One half of a prosthetic hand's palm cover, this piece runs from a seam in the hand's middle plane out over gears that reach 20.1 mm from it, inside a glove that leaves 24 mm, and 1,500 are needed a year. In x, z from the wrist's centre, it rests on a plate 14 mm from the seam with 3.1 mm holes at (-9.5, 59.3) and (9, 52), and meets the other half at two 2 mm tapping screws, 8 mm long, at (6.9, 65.8) and (19.6, 28.3), and at that half's 1.8 mm peg at (-31, 50). It must clear a 45 mm ring that turns below z 10, a finger 12.3 mm out that swings 44° about (-27, 62) with a 6 mm stud on it, 17 mm from that pivot and 20.5 mm out, and a thumb 13 mm out that swings 42° about (18, 59).

A thin, curved cover with bosses and ribs, 1,500 times a year, suits injection moulding. ABS is tough enough for knocks under a glove.

The half is pulled square to the seam. The openings for finger, stud and thumb run to the seam and widen toward it by 3° a side, so the mould closes steel on steel there and needs no slides. The skin has 1.5° of draft, bosses and ribs 0.6°.

- The wall is 1.8 mm. Ribs are 1.2 mm, two thirds of that, to avoid sink marks.
- Three ribs rest on the plate, and two 2.9 mm pegs reach 2 mm into its holes to place the shell.
- The finger's window goes 12.8 mm deep and the thumb's 13.5, 0.5 mm past each digit. The stud's notch cuts right through the cheek.
- Screw heads seat 2.5 mm from the seam, at the bottom of deep bosses, which leaves 5.5 mm of thread for the other half.
- The neck ends at z 10.5, 0.5 mm above the ring.

The part in build123d (millimetres):

```python
"""Near shell."""

import functools
import math
from bisect import bisect
from itertools import accumulate
from build123d import *

def polar(radius, angle, about=(0, 0)):
    return about[0] + radius * math.cos(math.radians(angle)), about[1] + radius * math.sin(math.radians(angle))


def bearing_of(a, b):
    return math.degrees(math.atan2(b[1] - a[1], b[0] - a[0]))


PLATE_OUT = -14
PLATE_IN = -11
FRAME_OUT = 14.5
PEGS, PEG_D = [(-9.5, 59.3), (9, 52)], 3
RING_H = 10
SHELL_WALL, SHELL_DRAFT = 1.8, 1.5
NECK_Z = RING_H + 0.5  # with its draft the rim stands 0.7 over the ring halfway round, where the gate's stub of 0.5 at the most stays clear of it
NEAR_ROWS = [(NECK_Z, -22.4, 22.4, 22.4, 2, 2), (20, -24.8, 22.9, 23, 2.1, 2.5), (32, -28, 23.6, 23.4, 2.3, 3.1), (44, -31.5, 24.5, 23.2, 2.7, 3.3), (50, -33.5, 25, 22.8, 3.1, 3.7),
             (55, -35.8, 25.4, 22.4, 3.5, 4.3), (63, -39.7, 26.2, 22.4, 3.8, 4.4), (68.5, -37, 24.5, 19.5, 3.8, 4), (70.2, -32, 19, 13, 3, 3), (70.5, -30, 17, 0, 3, 3)]
FAR_WIDTHS = [(22.4, 2, 2), (23.8, 3, 2), (25.2, 3, 2.1), (25.5, 2.9, 2.15), (25.5, 3, 2.15), (17, 5, 2), (18, 5, 2.8), (16, 4.5, 2.6), (9, 3, 2.6), (0, 3, 3)]
FAR_ROWS = [(*row[:3], *far) for row, far in zip(NEAR_ROWS, FAR_WIDTHS)]
CREST = [(-40, 1, 0), (-29, 1.5, 0), (-18, 4, 0.15), (-7, 7, 0.35), (4, -1, 0.3), (15, -2.5, 0.05), (26, -2.5, 0)]  # x, lift of the top, lean of the cheek
VALLEY, VALLEY_DEPTH, VALLEY_W = ((9, 64), (-3, 54)), 1.4, 3.5  # it sets the thumb's boss off from the near cheek
SEAM_W, SEAM_DEPTH = 0.5, 0.6
FINGER_WINDOW = [(-45, 62.4, 0), (-7, 65, 1), (-6, 85, 0), (-45, 85, 0)]
STUD_NOTCH = [(-27, 74, 0), (-15.5, 77, 10), (-11.3, 66.6, 0.6), (-3, 78, 0), (-27, 78, 0)]
THUMB_NOTCH = [(13, 52, 1), (35, 51, 0), (35, 80, 0), (12, 80, 0)]
FINGER_WINDOW_Y, STUD_NOTCH_Y, THUMB_NOTCH_Y = 12.8, 24, {-1: 13.5, 1: 0.8}
WINDOW_DRAFT, STUD_NOTCH_TRUE_Y, THUMB_NOTCH_TRUE_Y = 3, 16, 10  # the mould shuts steel on steel along the windows' edges; each notch has its outline this far from the seam
SHELL_SCREWS = [((6.9, 65.8), 90), ((19.6, 28.3), 0)]  # place, and the way to the wall
SHELL_BORE, SHELL_SEAT_Y, SHELL_BOSS_D, SHELL_PILOT = 4.2, 2.5, {-1: 6.8, 1: 4.4}, (1.6, 6.8)
SHELL_RIB = 1.2
SHELL_RIBS = {-1: [((-13, 59.3), (-6, 59.3)), ((6.5, 52), (12, 52)), ((0.5, 17.5), (6.5, 17.5))], 1: [((-19.5, 26), (-18.5, 30)), ((8, 21), (12.5, 21)), ((4.5, 44.3), (8.5, 44.3))]}
BACK_PEG, BACK_PEG_D = (-31, 50), 1.8


def wrapped(discs, grow=0.0):
    """The face inside a band that is drawn taut round the discs."""
    discs, runs, edges = [(x, y, r + grow) for x, y, r in discs], [], []
    for a, b in zip(discs, discs[1:] + discs[:1]):
        way = bearing_of(a, b) - math.degrees(math.acos((a[2] - b[2]) / math.dist(a[:2], b[:2])))
        runs.append((way, polar(a[2], way, a), polar(b[2], way, b)))
    for disc, (before, _, arrive), (after, leave, end) in zip(discs, runs[-1:] + runs, runs):
        turn = (after - before) % 360 if disc[2] > 0 else -((before - after) % 360)
        if disc[2]:
            edges.append(Edge.make_three_point_arc(arrive, polar(disc[2], before + turn / 2, disc), leave))
        edges.append(Edge.make_line(leave, end))
    return Face(Wire(edges))


def side(y):
    """The plane of a side view at y: x to the thumb, its y up, its z toward the index side."""
    return Plane.XZ.offset(-y)


def near(point, y, turn=0):
    return Pos(point[0], y, point[1]) * Rot(90, 0, 0) * Rot(0, 0, turn)


def far(point, y, turn=0):
    return Pos(point[0], y, point[1]) * Rot(-90, 0, 0) * Rot(0, 0, -turn)


def blend(rows, t):
    """The values between the rows at t (0 to 1), on a smooth curve that starts on the first row and ends on the last."""
    rows = [[2 * a - b for a, b in zip(*rows[:2])], *rows, [2 * b - a for a, b in zip(*rows[-2:])]]
    k = min(max(int(t * (len(rows) - 3)), 0), len(rows) - 4)
    u = t * (len(rows) - 3) - k
    weights = ((1 - u) ** 3, 3 * u**3 - 6 * u**2 + 4, -3 * u**3 + 3 * u**2 + 3 * u + 1, u**3)
    return [sum(w * v for w, v in zip(weights, column)) / 6 for column in zip(*rows[k : k + 4])]


def evenly(line, count):
    """Points at even steps along a line, with both of its ends."""
    run = [0, *accumulate(math.dist(a, b) for a, b in zip(line, line[1:]))]
    spots = [(min(bisect(run, s := run[-1] * k / count), len(line) - 1), s) for k in range(count + 1)]
    return [tuple(a + (b - a) * (s - run[i - 1]) / (run[i] - run[i - 1]) for a, b in zip(line[i - 1], line[i])) for i, s in spots]


def arch(back, front, width, n_back, n_front, count):
    """Points at even steps along half of a full oval, from its front to its back."""
    fine = []
    for k in range(401):
        c, s = math.cos(k * math.pi / 400), math.sin(k * math.pi / 400) * (k < 400)
        power = 2 / (n_front if c > 0 else n_back)
        fine.append(((back + front) / 2 + (front - back) / 2 * math.copysign(abs(c) ** power, c), width * abs(s) ** power))
    return evenly(fine, count)


def valley(x, z):
    """How far the near cheek sinks at a point; the valley fades toward its lower end."""
    start, end = (Vector(*point) for point in VALLEY)
    along = min(max((Vector(x, z) - start).dot(end - start) / (end - start).length ** 2, 0), 1)
    return VALLEY_DEPTH * (1 - along**2) * math.exp(-(((Vector(x, z) - start - (end - start) * along).length / VALLEY_W) ** 2))


@functools.cache
def palm_body(hand, inset=0.0):
    """Half of the palm, on the near (-1) or far (1) side of the seam. With an inset it is the room inside, which runs past seam and neck."""
    rows, grid, past, count = FAR_ROWS if hand > 0 else NEAR_ROWS, [], inset / 2, 36
    for k in range(count + 1):
        z, back, front, width, *full = blend(rows, k / count)
        top, neck = min(max((k / count - 0.65) / 0.27, 0), 1) * math.pi / 2, max(1 - k / 4, 0)
        back, front, width = back + inset * math.cos(top), front - inset * math.cos(top), (width - inset * math.cos(top) + past) * (k < count)
        crown, line = min(max((z - 54) / (rows[-1][0] - 54), 0), 1) ** 1.5, []
        for x, y in arch(back, front, width, *full, 32):
            _, lift, lean = blend(CREST, (x - CREST[0][0]) / (CREST[-1][0] - CREST[0][0]))
            y = y * (1 - lean * crown) * (1 - (hand < 0) * valley(x, z) / rows[0][3]) - past
            draft = math.tan(math.radians(SHELL_DRAFT)) * y * (2 * x - back - front) / (front - back)
            line.append((x - draft, hand * y, z - inset * math.sin(top) + lift * crown + neck * (0.01 * y - past)))
        grid.append(line)
    skin = Face.make_surface_from_array_of_points(grid, tol=0.02, min_deg=3, max_deg=5)
    neck, *seam = skin.edges().sort_by(Axis.Z)
    chord = Edge.make_line(neck @ 0, neck @ 1)
    body = Solid(Shell([skin, Face(Wire([neck, chord])), Face(Wire([*seam, chord]))]))
    return body if body.volume > 0 else Solid(body.wrapped.Reversed())


def drafted(discs, start, end, draft, true_at=None):
    """A prism from y = start to y = end that grows by the draft; it has the discs' outline at its start, or at true_at."""
    slope, true_at = math.copysign(math.tan(math.radians(draft)), end - start), start if true_at is None else true_at
    discs = [(x, z, r or 0.5) for x, z, r in discs]
    return Solid.make_loft([(side(y) * wrapped(discs, slope * (y - true_at))).outer_wire() for y in (start, end)], ruled=True)


def cone(spot, start, end, d, draft=0.6):
    return (far if end > start else near)(spot, start) * Solid.make_cone(d / 2, d / 2 + abs(end - start) * math.tan(math.radians(draft)), abs(end - start))


def shell_windows(hand):
    """The openings for fingers, stud and thumb, which widen toward the seam."""
    windows = ((FINGER_WINDOW, FINGER_WINDOW_Y, FINGER_WINDOW_Y), (STUD_NOTCH, STUD_NOTCH_Y, STUD_NOTCH_TRUE_Y), (THUMB_NOTCH, THUMB_NOTCH_Y[hand], THUMB_NOTCH_TRUE_Y))
    return [drafted(outline, hand * depth, -hand, WINDOW_DRAFT, hand * true_at) for outline, depth, true_at in windows]


def shell_counterbores():
    return [cone(spot, -SHELL_SEAT_Y, -30, SHELL_BORE - 0.2) for spot, _ in SHELL_SCREWS]


def shell_bosses(hand):
    with BuildPart(mode=Mode.PRIVATE) as inside:
        for spot, d, way in (*((spot, SHELL_BOSS_D[hand], way) for spot, way in SHELL_SCREWS), (BACK_PEG, 4, 180)):
            add(drafted([(*spot, d / 2), (*polar(8, way, spot), d / 2)], 0, hand * 26, 0.6))
        for ends in SHELL_RIBS[hand]:  # between these the two halves grip side plate and frame
            add(drafted([(*end, SHELL_RIB / 2) for end in ends], FRAME_OUT if hand > 0 else PLATE_OUT, hand * 26, 0.6))
        if hand < 0:
            add([cone(spot, PLATE_IN - 1, -26, PEG_D - 0.1) for spot in PEGS])  # they locate the shell on the side plate
        add(palm_body(hand, SHELL_WALL / 2), mode=Mode.INTERSECT)
    return inside.part


def shell_holes(hand):
    if hand < 0:
        return [*(cone(spot, -SHELL_SEAT_Y - 1, 1, 2.2) for spot, _ in SHELL_SCREWS), cone(BACK_PEG, -3.5, 1, BACK_PEG_D + 0.05)]
    return [cone(spot, SHELL_PILOT[1], -1, SHELL_PILOT[0] - 0.1) for spot, _ in SHELL_SCREWS]


def shell_peg():
    return cone(BACK_PEG, -3, 1, BACK_PEG_D - 0.05)


def seam_groove(hand):
    """All that lies at the seam outside the groove's floor."""
    with BuildPart(mode=Mode.PRIVATE) as groove:
        with BuildSketch(side(0)):
            Rectangle(200, 200)
        extrude(amount=SEAM_W / 2, both=True)
        add(palm_body(hand, SEAM_DEPTH), mode=Mode.SUBTRACT)
    return groove.part


hand = -1

bosses, groove = shell_bosses(hand), seam_groove(hand)
with BuildPart() as shell:
    add(palm_body(hand))
    add(palm_body(hand, SHELL_WALL), mode=Mode.SUBTRACT)
    add(bosses)
    add([groove, *shell_windows(hand), *shell_holes(hand)], mode=Mode.SUBTRACT)
    if hand < 0:
        add(shell_counterbores(), mode=Mode.SUBTRACT)
    else:
        add(shell_peg())

result = shell.part
```
